This is the floor of a six-legged robot's body. Datum: its centre; mm.

- Six limb mounts at 30°, 90° and so on. Each, as (outward, sideways): M2.5 screws from below (71, ±7.5) and (63.5, 0); 2.5 mm dowels (63.5, ±8); servo plug 4 × 9 from below (82, −5.2); a lead in a 10 mm grommet (73, 22), laid in sideways with its plug on; lead tie (81.5, −20).
- Each mount brings 100 N in the plate's plane, and a turning moment of 4.7 N m in that plane when its servo stalls.
- Cover screws, driven from below: radius 82, every 60° from 0°. Side panels, outer radius 90: 2.9 mm tapping screws at radius 84.5, 7.5° either side of those.
- Above: M2.5 posts (±23, ±40), (45, ±12); battery plug 8.2 × 15.6 at (45, 0); a fan that draws air through the plate.
- Below: M4 posts (−35 and 10, ±42), each with a rubber foot rated for 9 kg, on which the 4 kg robot lands; a soft pack, 106 × 70, centred at (−18, 0).
- Five a year.

The plate ties six limbs together, so its loads lie mostly in its plane. A landing bends it: at a foot's full 9 kg, 88 N on a post 35 mm from a mount make 103 MPa in a strip 20 mm wide and 3 mm thick, and 6061-T6 yields at 240 MPa or more. I use 3 mm 6061-T6, laser-cut to a 90 mm radius to match the panels. A stalled servo's 4.7 N m, over the 16 mm between a mount's dowels, puts 294 N on each. Even if one dowel takes all 100 N as well, its 394 N press on 2.5 × 3 mm: 53 MPa, which the plate bears easily.

The posts screw into threads in the plate, which saves nuts. At each mount one dowel hole is reamed to 2.53 mm and places it. The other is 2.6 mm and only stops it turning, so a small pitch error does not jam the pair.

The mount screws sit in counterbores 1.5 mm deep, so that no head presses on the pack. A 4 mm slot runs from each grommet hole to the rim; the lead goes in sideways and its plug never has to pass the hole. Two small cuts leave a 5 mm web for each tie. Holes of 8 mm let a driver reach the cover screws. Four slots, 28 × 4 mm, let in the cooling air.

The part in CadQuery (millimetres):

```python
"""Lower plate. The origin is the centre of its underside; z points up."""

import math
import cadquery as cq

YAW_CIRCLE = 102
LIMBS = {"arm": (270, -9, -35, 0), "front left": (330, -2, 38, 1), "rear left": (30, -7, 40, 0),
         "rear": (90, 0, 40, 1), "rear right": (150, -2, 40, 0), "front right": (210, 4, 40, -1)}
THREAD = 2.5
CLEAR = 2.9
CLEAR_M3 = 3.4
LUG_HOLES = [(31, -7.5), (31, 7.5)]
SOCKETS = [(20, -5.2), (20, 5.2)]
TIE_WEB, TIE_SLOT = 5, 3
BELLY_TIE = (81.5, -20)
DOWEL_HOLES = (2.53, 2.6)  # one dowel places a yaw mount; the other only clocks it, and has room for the pitch to stray
BODY_T = 3
LOWER_R = 90
MOUNT_TAP = (38.5, 0)
MOUNT_DOWELS = [(38.5, -8), (38.5, 8)]
HEAD_SINK = (5.2, 1.5)  # no head of a limb or mount screw stands below the belly
BETWEEN_LEGS = range(0, 360, 60)
PANEL_BOSS_R, PANEL_BOSS_ANGLE = 84.5, 7.5
DOME_SCREW_R = 82
AIR_INLET, AIR_INLETS = (28, 4), [(x, side * y) for x, y in ((-12, 48), (0, 55)) for side in (-1, 1)]
LEG_CABLE_HOLE, TRUNK_WAY = (73, 22), 4
GROMMET_HOLE = 10
XT60 = (8.2, 15.6, 16)
XT60_X = 45
INLET_POSTS = [(XT60_X, y) for y in (-12, 12)]  # they take the force of plugging
POWER_HOLES = [(x, y) for x in (-23, 23) for y in (-40, 40)] + INLET_POSTS
TRAY_POSTS = [(x, y) for x in (-35, 10) for y in (-42, 42)]
TRAY_THREAD = (4, 0.7)


def polar(radius, angle):
    return radius * math.cos(math.radians(angle)), radius * math.sin(math.radians(angle))


def place(yaw, point):
    return (yaw * cq.Location((*point, 0))).toTuple()[0][:2]


YAW_PLACES = [cq.Location((0, 0, 0), (0, 0, 1), limb[0]) * cq.Location((YAW_CIRCLE, 0, 0), (0, 0, 1), 180)
              for limb in LIMBS.values()]
PANEL_SCREWS = [polar(PANEL_BOSS_R, angle + side * PANEL_BOSS_ANGLE) for angle in BETWEEN_LEGS for side in (-1, 1)]
DOME_SCREWS = [polar(DOME_SCREW_R, angle) for angle in BETWEEN_LEGS]
BELLY_SCREWS = [place(yaw, hole) for yaw in YAW_PLACES for hole in (*LUG_HOLES, MOUNT_TAP)]
PLATE_DOWELS = [[place(yaw, dowel) for yaw in YAW_PLACES] for dowel in MOUNT_DOWELS]

plate = (
    cq.Workplane("XY")
    .circle(LOWER_R)
    .pushPoints(DOME_SCREWS).circle(4)  # the driver's way to the dome screws
    .pushPoints(PANEL_SCREWS).circle(CLEAR_M3 / 2)
    .pushPoints(AIR_INLETS).slot2D(*AIR_INLET)
    .pushPoints(POWER_HOLES).circle(THREAD / 2)
    .pushPoints(TRAY_POSTS).circle(TRAY_THREAD[0] / 2)
    .pushPoints(BELLY_SCREWS).circle(CLEAR / 2)
    .pushPoints(PLATE_DOWELS[0]).circle(DOWEL_HOLES[0] / 2)
    .pushPoints(PLATE_DOWELS[1]).circle(DOWEL_HOLES[1] / 2)
    .extrude(BODY_T)
)
plate = plate.pushPoints(BELLY_SCREWS).circle(HEAD_SINK[0] / 2).cutBlind(HEAD_SINK[1])

# the yaw servo's plug
plug = (
    cq.Workplane("XY")
    .moveTo(YAW_CIRCLE - SOCKETS[1][0], -SOCKETS[1][1])
    .rect(8, 11)
    .extrude(BODY_T)
    .edges("|Z").fillet(1.5)
)
# the trunk is laid in from the rim
cable_way = (
    cq.Workplane("XY")
    .moveTo(*LEG_CABLE_HOLE)
    .circle(GROMMET_HOLE / 2)
    .extrude(BODY_T)
    .union(
        cq.Workplane("XY")
        .moveTo(LEG_CABLE_HOLE[0] + LOWER_R / 2, LEG_CABLE_HOLE[1])
        .rect(LOWER_R, TRUNK_WAY)
        .extrude(BODY_T)
    )
)
belly_tie = (
    cq.Workplane("XY")
    .moveTo(BELLY_TIE[0] - TIE_WEB / 2 - TIE_SLOT / 2, BELLY_TIE[1])
    .rect(TIE_SLOT, TIE_SLOT)
    .moveTo(BELLY_TIE[0] + TIE_WEB / 2 + LOWER_R / 2, BELLY_TIE[1])
    .rect(LOWER_R, TIE_SLOT)
    .extrude(BODY_T)
)
for limb in LIMBS.values():
    for opening in (plug, cable_way, belly_tie):
        plate = plate.cut(opening.rotate((0, 0, 0), (0, 0, 1), limb[0]))

power_inlet = (
    cq.Workplane("XY")
    .moveTo(XT60_X, 0)
    .rect(XT60[0] + 1.6, XT60[1] + 1.6)
    .extrude(BODY_T)
    .edges("|Z").fillet(1)
)

result = plate.cut(power_inlet)
```
